A pair of angular-contact bearings, 22 mm outside and together 14 mm long, fixes the screw of a linear actuator and must have no end play. They lie in a seat 22 mm across and 15.5 mm deep in an aluminium head, and this part clamps their outer rings by four M3 screws on a 29 mm circle at 0.5 N m each. It must hold 2.7 kN from a stalled motor, still clamp if the pair is 0.5 mm narrow, clear a 12 mm washer and an M6 nut that turn with the screw, and stay within a 40 mm circle; 1,000 a year.

Everything here is round except four holes, so it is turned from 6061-T6 and drilled in a jig.

A 21.9 mm nose enters the seat with 0.1 mm of play and presses on the outer rings alone. The 18 mm bore leaves the inner rings, washer and nut free.

The clamping force must reach the rings and not the head. The nose is 2.2 mm long where the seat leaves 1.5 mm, so the flange stands 0.7 mm off the head, and still 0.2 mm off with a pair 0.5 mm narrow.

At 0.5 N m each screw pulls about 0.5 / (0.2 × 0.003) = 830 N. Four give 3.3 kN, more than the 2.7 kN stall force. Acting 3.55 mm outside the nose, they bend the 3 mm flange to roughly 115 MPa, well under the alloy's yield. The flange's 37 mm diameter covers the screw circle.

The part in FreeCAD (millimetres):

```python
"""Bearing retainer. Its nose enters the drive head's seat and bears on the outer rings. Its back lies at z = 0."""

import FreeCAD as App
import Part
from FreeCAD import Vector

EDGE_BREAK = 0.3
M3_CLEAR = 3.4
DRIVE_HEAD_T = 16.5
BEARING_D = 22
BEARING_T = 7
SHOULDER_D, SHOULDER_T = 18, 1  # bore and thickness of the head's shoulder behind the bearings; the retainer has the same bore
THRUST_END = SHOULDER_T + 2 * BEARING_T
RETAINER_D, RETAINER_T, RETAINER_GAP, RETAINER_PLAY = 37, 3, 0.7, 0.1  # clamps the thrust pair's outer rings, and stays clear of the head on the narrowest pair
RETAINER_NOSE = DRIVE_HEAD_T + RETAINER_GAP - THRUST_END
RETAINER_PCD = 29
RETAINER_SCREWS = [(y * RETAINER_PCD / 2, z * RETAINER_PCD / 2) for y, z in ((1, 0), (0, 1), (-1, 0), (0, -1))]

height = RETAINER_T + RETAINER_NOSE

retainer = Part.makeCylinder(RETAINER_D / 2, RETAINER_T)
retainer = retainer.fuse(Part.makeCylinder((BEARING_D - RETAINER_PLAY) / 2, height)).removeSplitter()
retainer = retainer.cut(Part.makeCylinder(SHOULDER_D / 2, height + 2, Vector(0, 0, -1)))
rims = [e for e in retainer.Edges if abs(e.CenterOfMass.z) < 1e-4 or abs(e.CenterOfMass.z - height) < 1e-4]
retainer = retainer.makeChamfer(EDGE_BREAK, rims)
screws = [Part.makeCylinder(M3_CLEAR / 2, height + 2, Vector(x, y, -1)) for x, y in RETAINER_SCREWS]
retainer = retainer.cut(screws)

result = retainer
Part.show(result)
```
